- Anchors the track-tensioning screw on each side beam of a small tracked mower, and keeps the pushed end of the idler's fork from lifting.
- Datum: the beam's flat top, 130 mm wide, and the housing's front face.
- A tapped plate is welded across the front. Its M12 screw lies 18 mm above the beam and pushes rearward.
- The screw bears on the fork's upright pad: 60 mm wide, 31 mm high, 5 mm thick. The pad's front face travels from 15 to 70 mm behind the datum. Its tongue leaves rearward along the beam.
- Thrust at full track pull is 3.5 kN. It also lifts the pad with about 1.1 kN.
- An opening in the beam starts 105 mm behind the datum.
- Track teeth pass overhead. Their tips are 52 mm above the beam at 100 mm behind the datum, and higher further forward. Leave 15 mm for sag.
- Mud, water and stones. 400 a year.

The pad needs a roof and two sides, open at the rear for its tongue. A channel with its legs down gives all three from one piece of 4 mm S235, laser-cut and folded twice, and the legs stand ready to weld to the beam.

I make it 80 mm wide and 36 mm high. Inside, that leaves the pad 6 mm each side and 1 mm under the roof, so it slides freely when muddy but can't climb. The 4 mm inner bend radius stays outside the pad's corners.

The pad's rear face gets to 75 mm at full take-up, so a length of 100 mm still covers it and stops short of the beam's opening. The top stands 16 mm under the tooth tips at its rear edge, about 15 mm square to the sloping track.

Strength is easy: with a 3 mm weld throat along both legs, 3,500 / (2 × 100 × 3) is 6 MPa.

The part in CadQuery (millimetres):

```python
"""Tensioner housing."""

import cadquery as cq

BEAM_T = 4
BEAM_BEND = 4
TENSIONER_X = (540, 640)
TENSIONER_W = 80
TENSIONER_H = 36

length = TENSIONER_X[1] - TENSIONER_X[0]

inside = (
    cq.Workplane("XY")
    .box(length, TENSIONER_H - BEAM_T, TENSIONER_W - 2 * BEAM_T, centered=(False, False, True))
    .edges("|X and >Y")
    .fillet(BEAM_BEND)
)

housing = (
    cq.Workplane("XY")
    .box(length, TENSIONER_H, TENSIONER_W, centered=(False, False, True))
    .edges("|X and >Y")
    .fillet(BEAM_BEND + BEAM_T)
    .cut(inside)
)

result = housing
```
